- Holds a cable guide beside the upper arm of a camera robot.
- Datum: the arm tube's axis. The tube is smooth aluminium, 110 mm across, and must not be drilled.
- The guide is a plastic tube 20 mm across, parallel to the arm, its axis 86 mm from the datum. Two such holders carry it, 400 mm apart.
- It goes on over the tube's open end before the arm is assembled, and must still turn and slide for adjustment afterwards.
- Load: guide and cables weigh under 1 kg; a snagged cable may pull sideways with 50 N at the guide.
- People touch it: no sharp corners, no metal toward the camera cables.
- Needed: 200 a year.

Since the tube can't be drilled, the holder grips it by friction: a slit band with one pinch screw. Printing in PA12 powder needs no mould, which 200 a year wouldn't pay for, and gives band, arm and eye in one piece.

The band is 5 mm thick and 18 wide. Its 3 mm slit lies opposite the guide, between two cheeks 8 mm thick that take an M5 screw and nut. A 50 N pull at 86 mm tries to turn it with 4.3 N·m. Only 200 N in the screw, at a friction of 0.2, hold 2π x 200 x 0.2 x 0.055 = 14 N·m.

The eye is 20.2 mm across, so that the guide slides in and can be bonded, with 3.9 mm of wall round it. A solid arm 28 mm wide joins it to the band. The cheeks' outer corners are rounded by 2 mm. Left square, the rims of both end faces and the cheeks' edges at the slit's mouth would miss the need for no sharp corners, so these outer edges are rounded by 1 mm. The inner corners, where cheeks and arm meet the band, have a radius of 2 mm, so that this rounding runs on past them. Only the rims of the bore, the eye and the screw's hole stay square: the arm tube, the guide and the screw with its nut keep them out of a hand's reach.

The part in CadQuery (millimetres):

```python
"""Upper guide clamp. A slit band round an arm tube, with an eye for the guide tube."""

import math

import cadquery as cq

CLEARANCE = {2: 2.4, 3: 3.4, 4: 4.5, 5: 5.5, 6: 6.6, 8: 9}
TUBE_D = 110  # the arm tube's outside diameter
GUIDE_D = 20
CLAMP_W, CLAMP_WALL, CLAMP_SLIT, CLAMP_EAR, CLAMP_CHEEK = 18, 5, 3, 16, 8
UPPER_GUIDE_R = 86


def pinch_screw():
    """Under the head of a guide clamp's screw."""
    return cq.Workplane("XZ", origin=(-TUBE_D / 2 - CLAMP_WALL - CLAMP_EAR / 2, CLAMP_SLIT / 2 + CLAMP_CHEEK, 0))


reach = UPPER_GUIDE_R

r = TUBE_D / 2
band = cq.Workplane("XY").circle(r + CLAMP_WALL).extrude(CLAMP_W / 2, both=True)
arm = (
    cq.Workplane("XY")
    .center(reach / 2, 0)
    .slot2D(reach + GUIDE_D + 8, GUIDE_D + 8)
    .extrude(CLAMP_W / 2, both=True)
)
ears = (
    cq.Workplane("XY")
    .box(2 * CLAMP_EAR, CLAMP_SLIT + 2 * CLAMP_CHEEK, CLAMP_W)
    .edges("|Z")
    .fillet(2)
    .translate((-r - CLAMP_WALL, 0, 0))
)
slit = cq.Workplane("XY").box(3 * CLAMP_EAR, CLAMP_SLIT, CLAMP_W + 2).translate((-r - CLAMP_WALL, 0, 0))
bore = cq.Workplane("XY").circle(r).extrude(CLAMP_W, both=True)
eye = cq.Workplane("XY").center(reach, 0).circle(GUIDE_D / 2 + 0.1).extrude(CLAMP_W, both=True)

# The inner corners, where cheeks and arm meet the band
clamp = (
    band.union(arm)
    .union(ears)
    .edges("|Z")
    .filter(lambda e: abs(math.hypot(e.Center().x, e.Center().y) - r - CLAMP_WALL) < 0.01)
    .fillet(2)
    .cut(bore)
    .cut(slit)
)

# All outer edges are rounded for the hand; the rims of the bore and the eye lie against the tubes and stay square
rims = clamp.faces("|Z").edges().filter(lambda e: e.positionAt(0.5).Length > r + CLAMP_WALL / 2)
mouth = clamp.edges("|Z and <X").filter(lambda e: abs(e.Center().y) < CLAMP_SLIT)
clamp = clamp.newObject(rims.vals() + mouth.vals()).fillet(1)

result = clamp.cut(eye).cut(pinch_screw().circle(CLEARANCE[5] / 2).extrude(20))
```
